Under each motor of our octocopter the arm tube has a hatch in its top, where the motor's connectors are reached. Please design the piece that closes it and guides the wires up.

Origin: on the tube's axis below the motor shaft, x outward, z up. The tube is 20 mm outside with a 1 mm wall. The hatch is a round-ended slot 36 x 12 mm, centred on the origin, long way along x. A flat plate, 3 mm thick, lies over it with its underside at z = 11.5. It has a 10 mm hole at x = 11.5, and the motor sits directly on top. Three wires of 2.6 mm pass through side by side.

Metal edges must not chafe them in that hole; everything vibrates. It must come away with the motor, without tools of its own. 1,600 a year.

The wires need a smooth plastic lining, and the shape joins a slot to an offset sleeve with thin walls. I print it in PA12 powder, which needs no mould.

The plate holds it down, so it has no fastener. A lip 38 mm long and 1.4 mm thick fills the space under the plate and overlaps the hatch by 1 mm at each end. It can't fall into the tube, and it has 0.1 mm over the tube's crown.

Below the lip, a skirt with a 0.8 mm wall drops into the hatch with 0.3 mm of play all round and stops the piece from shifting.

Above it, a sleeve of 9.8 mm lines the full 3 mm of the plate's hole and ends flush under the motor. Its bore is 8.2 mm, because three wires at 2.7 mm pitch take 8.0. The upper rim is rounded by 0.3 mm. The bore's lower mouth, where the wires come up from the tube, is rounded by 0.5 mm: they have only 0.1 mm to spare each side, and a sharp edge there would chafe them as they vibrate. When the plate comes off, the bush simply stays on the motor's wires.

The model, in FreeCAD:

```python
"""Motor cable bush. Closes the tube's hatch and lines the hole in the motor plate; it stays on the motor's leads. The origin is on the tube's axis, below the motor shaft."""

import FreeCAD as App
import Part
from FreeCAD import Vector

SMALL_LEAD_IN = 0.3
MOUTH_ROUND = 0.5  # of the bore's lower mouth, where the wires come up from the tube
CLAMP_TOP = 11.5
MOTOR_PLATE_T = 3
LEAD_X, LEAD_HOLE = 11.5, 10  # the leads drop through the plate into the tube
BUSH_WALL, BUSH_PLAY = 0.8, 0.2
HATCH, HATCH_PLAY, HATCH_LOW, HATCH_LIP, HATCH_LIP_T = (36, 12), 0.3, 7.2, 1, 1.4  # the motor's cable bush closes it, trapped under the plate
MOTOR_Z = CLAMP_TOP + MOTOR_PLATE_T


def slot(length, width, z, height):
    """A round-ended block along x that stands on z."""
    r = width / 2
    x = length / 2 - r
    outline = Part.Wire([
        Part.LineSegment(Vector(-x, -r, z), Vector(x, -r, z)).toShape(),
        Part.Arc(Vector(x, -r, z), Vector(x + r, 0, z), Vector(x, r, z)).toShape(),
        Part.LineSegment(Vector(x, r, z), Vector(-x, r, z)).toShape(),
        Part.Arc(Vector(-x, r, z), Vector(-x - r, 0, z), Vector(-x, -r, z)).toShape(),
    ])
    return Part.Face(outline).extrude(Vector(0, 0, height))


long, wide = (side - 2 * HATCH_PLAY for side in HATCH)
sleeve = LEAD_HOLE - BUSH_PLAY
lip_low = CLAMP_TOP - HATCH_LIP_T

bush = slot(long, wide, HATCH_LOW, lip_low - HATCH_LOW)
bush = bush.cut(slot(long - 2 * BUSH_WALL, wide - 2 * BUSH_WALL, HATCH_LOW, lip_low - HATCH_LOW))
bush = bush.fuse(slot(HATCH[0] + 2 * HATCH_LIP, wide, lip_low, HATCH_LIP_T))
bush = bush.fuse(Part.makeCylinder(sleeve / 2, MOTOR_PLATE_T, Vector(LEAD_X, 0, CLAMP_TOP)))
bush = bush.cut(Part.makeCylinder(sleeve / 2 - BUSH_WALL, MOTOR_Z, Vector(LEAD_X, 0, 0)))
bush = bush.removeSplitter()

top = [e for e in bush.Edges if abs(e.CenterOfMass.z - MOTOR_Z) < 0.01]
bush = bush.makeFillet(SMALL_LEAD_IN, top)
mouth = [
    e for e in bush.Edges
    if isinstance(e.Curve, Part.Circle)
    and abs(e.Curve.Radius - (sleeve / 2 - BUSH_WALL)) < 0.01
    and abs(e.CenterOfMass.z - lip_low) < 0.01
]
bush = bush.makeFillet(MOUTH_ROUND, mouth)

result = bush
Part.show(result)
```
